Our front hatch lifts off by hand. Before its catches snap in, it should sit on something that takes its weight and brings it to the right place, without scratching the paint.

The hatch weighs about 6 kg. Its two lower corners are cut off at 45°, and one support goes under each slanting edge. That edge is 141 mm long. Taking the hood's front face as datum, the hatch's folded flange stands from 1 to 17 mm in front of it, and the last 4 mm of that are its bend. The support shouldn't stand out further than the hatch. The hood is 2 mm sheet and can be drilled and reached from inside. Drips of coolant run down here whenever the hatch is off. Two per machine, so 60 a year.

Two supports at 45° make a shallow V, so the hatch centres itself as it is set down. Each carries 60 N × 0.71 ≈ 42 N.

I mill a plain block from acetal, which slides on paint without marking it and doesn't mind water. It is 32 mm long, 8 mm thick and stands 15 mm out from the hood. The flange then rests on 12 mm of its depth, up to the bend, and the block stays 2 mm behind the hatch's outer face. Over 32 by 12 mm the pressure is only 0.11 MPa.

Two M4 threads, 18 mm apart and 9 mm deep, open in the end that faces the hood, so the screws come from inside and none shows. Two screws also keep the block from turning out of its 45°. The 8 mm thickness leaves 2 mm of plastic on each side of the threads.

CAD program (CadQuery, mm):

```python
"""Hatch rest."""

import cadquery as cq

HATCH_REST = (32, 8, 15)
PITCH = {3: 0.5, 4: 0.7, 5: 0.8, 6: 1, 8: 1.25, 10: 1.5, 12: 1.75, 16: 2, 24: 3, 30: 3.5}


def core_hole(d, pitch):
    return round(d - pitch, 1)


def taps(body, points, d, depth):
    """Blind tapped holes from the face on z = 0, which lies on the hood, drilled three pitches deeper than their thread."""
    pitch = PITCH[d]
    return (
        body.pushPoints(points)
        .circle(d / 2)
        .cutBlind(depth)
        .pushPoints(points)
        .circle(core_hole(d, pitch) / 2)
        .cutBlind(depth + 3 * pitch)
    )


REST_SCREWS = [(-9, 0), (9, 0)]

rest = cq.Workplane("XY").box(*HATCH_REST, centered=(True, True, False))
rest = taps(rest, REST_SCREWS, 4, 9)

result = rest
```
